- The removable back half of a robot's head. Staff take it off to reach the voice electronics.
- Datum: the head's axis in the seam plane, at ear height.
- It meets the face's edge, 240 mm at the widest. The head's top is 122 mm above the datum.
- A ring inside the face takes M3 screws from each side, 10 mm behind the seam, 90 mm below and 84 mm above the datum.
- The neck, 96 mm across, passes 145 mm below.
- A loudspeaker sits on each side, 42 mm behind the seam, in a cap 68 mm across that is bonded to the skin. Its magnet, 20 mm across, reaches 5 mm inside the surface.
- Loose leads inside need room to 100 mm behind the seam, up to 48 mm each side of the middle and from ear height to 40 mm below it.
- Knocks of 100 N, wiping; 200 a year with cheap tooling.

This is a plain dome, open toward the seam, so one vacuum-forming tool makes it without undercuts. An injection mould would not pay at 200 a year. ABS, 2.5 mm thick, takes paint and knocks. The dome has about twice the area of its opening, so it takes 5 mm sheet to leave 2.5 mm on average; the wall is thinnest toward the seam.

It reaches about 123 mm behind the seam at its deepest. At the lower outer corners of the leads' room, its inside is about 104 mm behind the seam, which leaves some 4 mm behind them. The lower edge is cut level, 145 mm below the datum, where the opening clears the neck by 6 mm or more; the head can be lifted away backwards without touching it.

Four 3.4 mm holes in the sides take the M3 screws. They go into the ring inside the face, so this half needs no threads or bosses.

Two 24 mm holes at the ears let the 20 mm magnets through with 2 mm all round. The skin keeps a broad, unbroken area round each hole, on which the ear caps are bonded.

The model, in build123d:

```python
"""Head back, in its place on the robot: the origin lies on the floor, z points up and -y forward. The brief's datum is at (0, 0, 1438)."""

import functools
import math
from bisect import bisect
from itertools import accumulate
from build123d import *

LEFT, RIGHT = 1, -1
SIDES = (LEFT, RIGHT)
FRONT = 1
BACK = -1
FACING = Plane.XZ  # parting plane of skirt, torso and head; its normal points forward
FIGURE = [
    (0, 279, 224, 277, 3.2, 0, 3), (55, 283, 228, 280, 3.2, 0, 3), (170, 257, 216, 265, 3.1, 0, 3), (350, 212, 187, 226, 2.85, 0, 3),
    (530, 174, 159, 182, 2.6, 0, 3), (700, 143, 133, 141, 2.4, 0, 3), (790, 126, 117, 119, 2.3, 0, 3), (850, 111, 103, 103, 2.3, 0, 3),
    (900, 100, 90, 87, 2.3, 0, 2), (945, 98, 85, 78, 2.3, 0, 2), (990, 106, 89, 77, 2.35, 0, 2), (1040, 118, 99, 81, 2.45, 4, 2),
    (1085, 130, 107, 85, 2.5, 12, 2), (1120, 138, 105, 86, 2.5, 13, 2), (1165, 144, 87, 81, 2.4, 4, 2), (1198, 140, 68, 69, 2.2, 0, 2),
    (1218, 121, 57, 60, 2.1, 0, 1), (1232, 94, 53, 55, 2, 0, 0), (1249, 70, 51, 52, 2, 0, 0), (1272, 55, 51, 51, 2, 0, 0),
    (1300, 51, 51, 51, 2, 0, 0), (1350, 51, 51, 51, 2, 0, 0)]
SLEEVE = [
    (1086, 9, 9, 9, 2, 0, 2), (1090, 25, 25, 25, 2.1, 0, 2), (1100, 39, 39, 39, 2.2, 0, 2), (1118, 46, 47, 47, 2.3, 0, 2), (1155, 48, 49, 49, 2.3, 0, 2),
    (1186, 45, 46, 46, 2.3, 0, 2), (1206, 36, 35, 35, 2.2, 0, 2), (1216, 22, 21, 21, 2.1, 0, 2), (1219, 8, 8, 8, 2, 0, 2)]
HEAD = [
    (1266, 30, 60, 28, 2, 0, 1), (1293, 60, 85, 58, 2, 0, 1), (1320, 80, 101, 79, 2.05, 0, 1), (1365, 103, 116, 104, 2.1, 0, 1),
    (1410, 116, 123, 119, 2.15, 0, 1), (1455, 120, 122, 123, 2.15, 0, 1), (1495, 109, 108, 112, 2.1, 0, 1), (1530, 77, 76, 80, 2, 0, 1),
    (1552, 40, 40, 43, 2, 0, 1), (1560, 7, 7, 7, 2, 0, 1)]
BUST_PLACE, BUST_SPREAD = 0.42, 0.33  # shares of the half width
BROW, BROW_Z, BROW_SPREAD, BROW_WRAP = 7, 1504, 12, 0.15  # a ridge over the visor, which runs out at the temples
HEAD_WALL = 2.5
SEAM = 0.18  # between two halves
REACH = 700  # beyond any skin
SKIRT_TOP = 858
HEM_SCREW_Z, HEM_SCREW_Y, HEM_SCREW_X = 50, 125, 90  # two on each side and two behind
TORSO_BOTTOM = 910
SLEEVE_X = 158
COLLAR_Z = 1226
HEAD_BOTTOM = 1293
VISOR_SCREW = (99, 1435)
EAR_Y = 42
EAR_Z = 1438
SPEAKER_HOLE = 24
HEAD_SCREW_Y = 10
HEAD_SCREW_Z = (1348, 1522)
SONAR_Z = 179
SONAR_PITCH = 120
HATCH = (210, 250)
HATCH_Z = 410
HATCH_SCREW_X = 70
HATCH_SCREW_IN = 11
CLEATS_Z = (250, 670)
CLEAT_SCREW = (11, 100)
CHARGE_Z = 120
WAIST_SCREW, NAPE_SCREW = (48, 923), (60, 1203)  # x and z
SLEEVE_CLEAT_FROM = (148, 1166)
SLEEVE_SCREW = (10, 35)
CLEAR = {3: 3.4, 4: 4.5, 5: 5.5, 6: 6.6, 8: 9}


@functools.cache
def faired(rows, count=600):
    """So many rows at even steps, on the natural cubic spline through the given ones."""
    steps = [math.dist(a[:6], b[:6]) for a, b in zip(rows, rows[1:])]
    knots, columns = [0, *accumulate(steps)], []
    for values in zip(*rows):
        bends = [0.0] * len(rows)
        for _ in range(30):
            for k, (g, h) in enumerate(zip(steps, steps[1:]), 1):
                turn = (values[k + 1] - values[k]) / h - (values[k] - values[k - 1]) / g
                bends[k] = (6 * turn - g * bends[k - 1] - h * bends[k + 1]) / (2 * (g + h))
        column = []
        for i in range(count):
            s = knots[-1] * i / (count - 1)
            k = min(bisect(knots, s), len(steps)) - 1
            t = (s - knots[k]) / steps[k]
            column.append((1 - t) * values[k] + t * values[k + 1] - steps[k] ** 2 * t * (1 - t) * ((2 - t) * bends[k] + (1 + t) * bends[k + 1]) / 6)
        columns.append(column)
    return list(zip(*columns))


def bust(across, side):
    return (side > 0) * sum(math.exp(-((across + s * BUST_PLACE) / BUST_SPREAD) ** 2) for s in SIDES)


def brow(across, side):
    return (side > 0) / (1 - across ** 2 / (1 + BROW_WRAP))


def arch(row, side, relief, count):
    """Points of one section on one side of the parting plane, from seam to seam."""
    u0, v0, u1, v1, above, below, fullness, swell, draft = row
    a, b, high = Vector(u0, v0), Vector(u1, v1), above if side > 0 else below
    lean, points = math.tan(math.radians(draft)) * high / ((b - a).length / 2), []
    for k in range(count):
        cos, sin = math.cos(k * math.pi / (count - 1)), math.sin(k * math.pi / (count - 1))
        radius = (abs(cos) ** fullness + abs(sin) ** fullness) ** (-1 / fullness)
        rise = radius * sin
        across = -radius * cos * (1 - lean * rise * (1 - rise) ** 2)
        points.append((a + b) / 2 + (b - a) / 2 * across + Vector(0, 0, side * rise * (high + swell * relief(across, side))))
    return points


def slope(line, k):
    if 0 < k < len(line) - 1:
        return line[k + 1] - line[k - 1]
    return line[1] * 4 - line[0] * 3 - line[2] if k == 0 else line[-1] * 3 - line[-2] * 4 + line[-3]


def inset_arches(rows, side, inset, *style):
    """The sections, moved inward along the surface's normal. The two end sections stay flat."""
    grid, out = [arch(row, side, *style) for row in rows], []
    for i, line in enumerate(grid):
        square, points = Vector(0, 0, 1).cross(line[-1] - line[0]).normalized(), []
        domed = abs(slope([g[len(line) // 2] for g in grid], i).normalized().dot(square)) < 0.5
        for k, p in enumerate(line):
            along = slope([g[k] for g in grid], i)
            q = p - slope(line, k).cross(along).normalized() * inset * side
            if i in (0, len(grid) - 1):
                off = (q - p).dot(square)
                q -= square * (off + inset * (1 if i else -1)) if domed else along * (off / along.dot(square))
            points.append(q)
        out.append(points)
    return out


def sculpted(rows, side, inset, past, at, count, style=(bust, 25)):
    """A solid lofted through rows: whole, or the half on one side with a drafted skirt that runs past the parting plane."""
    rows = [rows[round(k * (len(rows) - 1) / (count - 1))] for k in range(count)]
    spline = lambda points: Edge.make_spline(points, parameters=list(range(len(points))))
    wires = []
    for points, other in zip(inset_arches(rows, side or FRONT, inset, *style), inset_arches(rows, BACK, inset, *style)):
        a, b = (Vector(p.X, p.Y, -0.3 * side) for p in (points[0], points[-1]))
        if side:
            out, down = (b - a).normalized() * past * 0.07, Vector(0, 0, -side * past)
            rim = [b, b + out + down, a - out + down, a]
            closing = [Edge.make_line(p, q) for p, q in zip(rim, rim[1:])]
        else:
            closing = [spline([b, *other[-2:0:-1], a])]
        wires.append(at * Wire([spline([a, *points[1:-1], b]), *closing]))
    return Solid.make_loft(wires)


def upright(table, low=0, high=2000, x=0):
    rows = faired(tuple((x - half, z, x + half, z, *rest) for z, half, *rest in table))
    return [row for row in rows if low <= row[1] <= high]


def runs_past(inset):
    return 2 + 2.5 * max(inset, 0)


@functools.cache
def skirt_body(side, inset=0):
    return sculpted(upright(FIGURE, high=SKIRT_TOP + 30), side, inset, runs_past(inset), FACING, 30)


@functools.cache
def trunk_body(side, inset=0):
    return sculpted(upright(FIGURE, TORSO_BOTTOM - 22, COLLAR_Z + 40), side, inset, runs_past(inset), FACING, 36)


@functools.cache
def head_body(side, inset=0):
    rows = [(*row[:7], BROW * math.exp(-((row[1] - BROW_Z) / BROW_SPREAD) ** 2), row[8]) for row in upright(HEAD)]
    return sculpted(rows, side, inset, runs_past(inset), FACING, 30 if side == BACK else 50, (brow, 25))


@functools.cache
def sleeve_body(s, side, inset=0):
    return sculpted(upright(SLEEVE, x=s * SLEEVE_X), side, inset, runs_past(inset) + 0.4, FACING, 24)


def slab(x=(-REACH, REACH), y=(-REACH, REACH), z=(-REACH, 3 * REACH)):
    (x0, x1), (y0, y1), (z0, z1) = sorted(x), sorted(y), sorted(z)
    return Solid.make_box(x1 - x0, y1 - y0, z1 - z0, Plane((x0, y0, z0)))


def half_space(side, low, high):
    return slab(y=(-side * SEAM / 2, -side * REACH), z=(low, high))


def spot(body, start, way):
    """The plane that touches a body where a line from start leaves it; its normal points out."""
    point, normal = max(body.find_intersection_points(Axis(start, way)), key=lambda hit: hit[0].dot(Vector(way)))
    normal = normal if normal.dot(Vector(way)) > 0 else -normal
    return Plane(point, x_dir=Vector(0, 0, 1).cross(normal).normalized(), z_dir=normal).location


def level(place):
    """A place on the skin, turned so that its normal lies level."""
    sideways = place.x_axis.direction
    return Plane(place.position, x_dir=sideways, z_dir=sideways.cross(Vector(0, 0, 1))).location


@functools.cache
def spots(name):
    """Where screws, sensors, ears and the charging socket sit on the skin."""
    pair = lambda body, side, x, z: [spot(body, (s * x, 0, z), (0, -side, 0)) for s in SIDES]
    hem = lambda side: [level(spot(skirt_body(side), (0, -side * HEM_SCREW_Y, HEM_SCREW_Z), (s, 0, 0))) for s in SIDES]
    rise = math.radians(SLEEVE_SCREW[1])
    return {
        "front hem": lambda: hem(FRONT),
        "back hem": lambda: hem(BACK) + [level(place) for place in pair(skirt_body(BACK), BACK, HEM_SCREW_X, HEM_SCREW_Z)],
        "hem": lambda: spots("front hem") + spots("back hem"),
        "sleeve": lambda: [spot(sleeve_body(s, BACK), (s * SLEEVE_X, SLEEVE_SCREW[0], SLEEVE_CLEAT_FROM[1]), (s * math.cos(rise), 0, math.sin(rise))) for s in SIDES],
        "sonar": lambda: [spot(skirt_body(FRONT), ((k - 1.5) * SONAR_PITCH, 0, SONAR_Z), (0, -1, 0)) for k in range(4)],
        "charge": lambda: [spot(skirt_body(BACK), (0, 0, CHARGE_Z), (0, 1, 0))],
        "hatch": lambda: [p for s in (-1, 1) for p in pair(skirt_body(BACK), BACK, HATCH_SCREW_X, HATCH_Z + s * (HATCH[1] / 2 - HATCH_SCREW_IN))],
        "seam": lambda: [spot(skirt_body(BACK), (0, CLEAT_SCREW[0], z + k * CLEAT_SCREW[1]), (s, 0, 0)) for z in CLEATS_Z for s in SIDES for k in (-1, 1)],
        "belly": lambda: pair(trunk_body(FRONT), FRONT, *WAIST_SCREW),
        "loin": lambda: pair(trunk_body(BACK), BACK, *WAIST_SCREW),
        "nape": lambda: pair(trunk_body(BACK), BACK, *NAPE_SCREW),
        "visor": lambda: pair(head_body(FRONT), FRONT, *VISOR_SCREW),
        "head": lambda: [spot(head_body(BACK), (0, HEAD_SCREW_Y, z), (s, 0, 0)) for z in HEAD_SCREW_Z for s in SIDES],
        "ear": lambda: [spot(head_body(BACK), (0, EAR_Y, EAR_Z), (s, 0, 0)) for s in SIDES],
    }[name]()


def bore(places, d, deep=12, above=4):
    """Holes along the normals of places on the skin."""
    return [place * Solid.make_cylinder(d / 2, deep + above, Plane.XY.offset(-deep)) for place in places]


def formed(body, side, wall, keep):
    """One skin over its forming tool, trimmed to a box or a drawn-out outline."""
    return (body(side) & keep) - body(side, wall)


with BuildPart() as part:
    add(formed(head_body, BACK, HEAD_WALL, half_space(BACK, HEAD_BOTTOM, 3 * REACH)))
    add(bore(spots("head"), CLEAR[3]) + bore(spots("ear"), SPEAKER_HOLE), mode=Mode.SUBTRACT)

result = part.part
```
